Each wheel of a 27 kg combat robot hangs on the free end of an axle that also carries the last gear of its drive, and two axles a year are needed. Along the axle from its inner end, a bearing of 20 mm bore lies from 0 to 12 mm, a gear hub with a 22 mm bore and a 6 mm keyway from 26 to 46, a second bearing of 20 mm bore from 65 to 83, and a wheel hub with a 20 mm bore and a 6 mm keyway from 132 to 176; the tyre's middle is at 168.5 mm and its outer edge at 213.5 mm. The drive gives 27 N m, a level fall puts 4.4 kN on the tyre, and every gram counts against a weight limit.

The fall decides the steel. From the tyre's middle to the middle of the second bearing is 94.5 mm, so 4.4 kN bends the 20 mm journal with 416 N m, or 530 MPa. Pre-hardened 42CrMo4 bears about 750 MPa; mild steel would stay bent. It is turned as delivered, with no heat treatment to warp it, and the journals are ground.

The axle is 202 mm long. A 26 mm collar between first bearing and gear is the one fixed shoulder. Gear, bearing and wheel hub stack against it from outside, with spacers between, and a nut on the M16 end draws all of them tight. A 13 mm neck lets the thread run out at the hub's end.

The bearing journals are 20.01 mm for a press fit, and the gear and hub seats 0.03 mm under size, so that these slide on by hand. A 10 mm hole, 55 mm deep from the inner end, saves 34 g. Bending grows from nothing at the first bearing to 300 N m at the hole's bottom, which puts 300 MPa on the hollow 22 mm section, well under the steel's 750.

The model, in FreeCAD:

```python
"""Axle, with its inner end on z = 0. Places named X count from the robot's middle, where that end is at 99."""

import FreeCAD as App
import Part
from FreeCAD import Vector

TRACK = 535
RIM_T = 2.5
HUB_L = 44
HUB_PILOT_L = 10
WHEEL_X = TRACK / 2
HUB_END_X = WHEEL_X - RIM_T + HUB_PILOT_L
HUB_X = HUB_END_X - HUB_L
OUTER_X = 147
AXLE_BEARING = (20, 42, 12, 27)
WHEEL_BEARING = (20, 47, 18, 29)  # 4204, double row: it takes 2.4 times the wheel's load, 10.5 kN in a fall of half a metre, and is rated 12.5
JOURNAL_TIGHT = 0.01
LEAD_IN = 0.5
BULKHEAD_T = 12
BULKHEAD_X = OUTER_X - BULKHEAD_T / 2
CASE_H = 44
CASE_DECK = 14
CASE_X = BULKHEAD_X - CASE_H
DECK_X = CASE_X + CASE_DECK
PAD_END_X = 184
PAD_LIP = 2
OUTER_BEARING_X = PAD_END_X - PAD_LIP - WHEEL_BEARING[2]
OUTPUT_X = DECK_X + 14
OUTPUT_BORE = 22
OUTPUT_L = 20
AXLE_X, AXLE_END_X, AXLE_COLLAR_D, AXLE_THREAD, SLIP = DECK_X - AXLE_BEARING[2], HUB_END_X + 26, 26, 16, 0.03
AXLE_RELIEF_X, AXLE_RELIEF_D, AXLE_RELIEF_L = HUB_END_X - 2, 13, 4
AXLE_HOLLOW_D, AXLE_HOLLOW_L = 10, 55  # drilled from the inner end, and stopped short of the second bearing, where bending peaks
KEYS = {"pinion": (4, 16, 2.5), "first": (5, 10, 3), "output": (6, 18, 3.5), "hub": (6, 32, 3.5)}  # DIN 6885 A: size, length, depth in the shaft


def turned(points):
    """The half section (radius, z) of a round piece."""
    corners = [Vector(r, 0, z) for r, z in points]
    return Part.Face(Part.makePolygon(corners + corners[:1]))


def key_seat(key, d, z):
    """Where a key lies on a shaft: the middle of its seat's floor, on +x."""
    return Vector(d / 2 - KEYS[key][2], 0, z)


def key_outline(key, seat):
    size, length, _ = KEYS[key]
    r, h = size / 2, (length - size) / 2
    a, b = seat + Vector(0, r, -h), seat + Vector(0, r, h)
    c, d = seat + Vector(0, -r, h), seat + Vector(0, -r, -h)
    top, bottom = seat + Vector(0, 0, h + r), seat + Vector(0, 0, -h - r)
    edges = [Part.LineSegment(a, b), Part.Arc(b, top, c), Part.LineSegment(c, d), Part.Arc(d, bottom, a)]
    return Part.Face(Part.Wire([e.toShape() for e in edges]))


AXLE_STEPS = [  # diameter, and the x where it ends
    (AXLE_BEARING[0] + JOURNAL_TIGHT, DECK_X), (AXLE_COLLAR_D, OUTPUT_X), (OUTPUT_BORE - SLIP, OUTER_BEARING_X - 1),
    (WHEEL_BEARING[0] + JOURNAL_TIGHT, OUTER_BEARING_X + WHEEL_BEARING[2]), (AXLE_BEARING[0] - SLIP, AXLE_RELIEF_X),
    (AXLE_RELIEF_D, AXLE_RELIEF_X + AXLE_RELIEF_L), (AXLE_THREAD, AXLE_END_X)]
AXLE_KEYS = (("output", OUTPUT_BORE, OUTPUT_X + OUTPUT_L / 2 - AXLE_X), ("hub", AXLE_BEARING[0], HUB_X + HUB_L / 2 - 2 - AXLE_X))


def shaft_section(steps, start, first, last, lead=LEAD_IN):
    """Steps one after the other, with a chamfer at each end and a lead-in where a seat begins."""
    points, z = [(0, 0)], 0
    for k, (d, end) in enumerate(steps):
        before, after = (steps[k - 1][0] if k else 0), (steps[k + 1][0] if k + 1 < len(steps) else 0)
        a = first if not k else lead * (d - before > 1.5)
        b = last if not after else lead * (d - after > 1.5)
        points += [(d / 2 - a, z), (d / 2, z + a)] if a else [(d / 2, z)]
        z = end - start
        points += [(d / 2, z - b), (d / 2 - b, z)] if b else [(d / 2, z)]
    return points + [(0, z)]


AXLE_SECTION = shaft_section(AXLE_STEPS, AXLE_X, 1, 1.5, 0.3)

axle = turned(AXLE_SECTION).revolve(Vector(0, 0, 0), Vector(0, 0, 1), 360)
axle = axle.cut(Part.makeCylinder(AXLE_HOLLOW_D / 2, AXLE_HOLLOW_L))
for key, d, z in AXLE_KEYS:
    axle = axle.cut(key_outline(key, key_seat(key, d, z)).extrude(Vector(d, 0, 0)))

result = axle.removeSplitter()
Part.show(result)
```
